In a small rope winch this side wall carries the gear motor, one end of the drum shaft and a limit switch; with the drum's axis as datum, x forward and z up, the motor's axis is at x 48.5, z 36.6, with a 62 mm flange, a 28 mm pilot and four M5 threads on a 42 mm circle at 45°. The drum shaft runs in a boss of 34 mm outside diameter, the switch takes M5 screws at x −38, z ±33, and an 8 mm base plate meets the inner face at x 69 to 77, z −39 to 49. A rope clamp turning with the drum sweeps 1 mm from the inner face out to a 46 mm radius, and its two screws, at radii of 25 and 39 mm, must be reached from outside; loads are 52 N m from the motor and about 3.5 kN from the shaft, and 150 are needed a year.

The clamp's 1 mm gap decides how the motor is held. Its screws go in from the inside and lie flush in countersinks, so nothing stands in the sweep. At 52 N m each of the four takes 52 / (4 × 0.021) = 620 N.

A 6 mm plate of S235, cut by laser, gives depth for those countersinks and a good weld to boss and base. The 28 mm motor seat is bored after welding, because heat would otherwise pull it out of line.

The outline is a plain 131 × 120 mm rectangle with a round ear, 62 mm across, that backs the whole motor flange where it overhangs the corner. Two 6 mm holes straight below the drum's axis, 25 and 39 mm down, let a key reach the clamp's screws when the drum is turned to them. The switch must come off first: its case reaches 24 mm below the axis, which leaves 1 mm beside the upper hole's centre, and a 3 mm key needs at least 1.5 mm. Its cams are set again when it is back on. The switch's two holes are tapped M5, so no nuts sit inside.

CAD program (CadQuery, mm):

```python
"""Winch motor side, from the drum's axis: x forward, y up (the brief's z). The motor sits on the outer face, z = 0; the inner face is z = 6."""

from math import cos, radians, sin
import cadquery as cq

SIDES = (-1, 1)  # lower, upper
CLEAR = {3: 3.4, 5: 5.5, 6: 6.6, 8: 9, 10: 11}  # clearance holes by thread
SUNK_D = 11.2  # countersink for M5 to ISO 10642
WELD_FIT = 0.25  # play of a piece that is put through another and welded
WINCH_POST = 35
WINCH_POST_X = -119.5
WINCH_FACE = WINCH_POST_X - WINCH_POST / 2
WINCH_REAR = -268
WINCH_LOW = 1002
WINCH_TOP = 1122
WINCH_T = 6
DRUM_X = -214
DRUM_Z = 1057
DRUM_D = 58
ROPE_SLOT_W = 6
TAIL_R = (DRUM_D + ROPE_SLOT_W) / 2
CLAMP_PITCH = 14
KEY_HOLE = 6
MODULE = 1.5
WHEEL_TEETH = 64
PINION_TEETH = 17
MESH_ANGLE = 37
CENTRES = MODULE * (WHEEL_TEETH + PINION_TEETH) / 2
PINION_AT = (CENTRES * cos(radians(MESH_ANGLE)), CENTRES * sin(radians(MESH_ANGLE)))  # from the drum
DRUM_BOSS_D = 34
LIMIT_SCREWS = [(-38, s * 33) for s in SIDES]
MOTOR_D = 62
MOTOR_PILOT = 28
MOTOR_PCD = 42
WINCH_R = 8


def motor_screws():
    return [(PINION_AT[0] + MOTOR_PCD / 2 * cos(radians(a)), PINION_AT[1] + MOTOR_PCD / 2 * sin(radians(a))) for a in range(45, 360, 90)]


def winch_plate():
    """From the drum's axis."""
    return (
        cq.Workplane("XY")
        .box(WINCH_FACE - WINCH_REAR, WINCH_TOP - WINCH_LOW, WINCH_T, centered=False)
        .edges("|Z")
        .fillet(WINCH_R)
        .translate((WINCH_REAR - DRUM_X, WINCH_LOW - DRUM_Z, 0))
    )


key_holes = [(0, s * CLAMP_PITCH / 2 - TAIL_R) for s in SIDES]  # a key reaches the rope clamp's screws
motor_seat = cq.Workplane("XY").center(*PINION_AT).circle(MOTOR_D / 2).extrude(WINCH_T)

side = (
    winch_plate()
    .union(motor_seat)
    .faces(">Z")
    .workplane(origin=(0, 0, 0))
    .tag("inner")
    .pushPoints([(0, 0)])
    .hole(DRUM_BOSS_D + WELD_FIT)
    .workplaneFromTagged("inner")
    .pushPoints([PINION_AT])
    .hole(MOTOR_PILOT)
    .workplaneFromTagged("inner")
    .pushPoints(key_holes)
    .hole(KEY_HOLE)
    .workplaneFromTagged("inner")
    .pushPoints(LIMIT_SCREWS)
    .hole(5)
    .workplaneFromTagged("inner")
    .pushPoints(motor_screws())
    .cskHole(CLEAR[5], SUNK_D, 90)
)

result = side
```
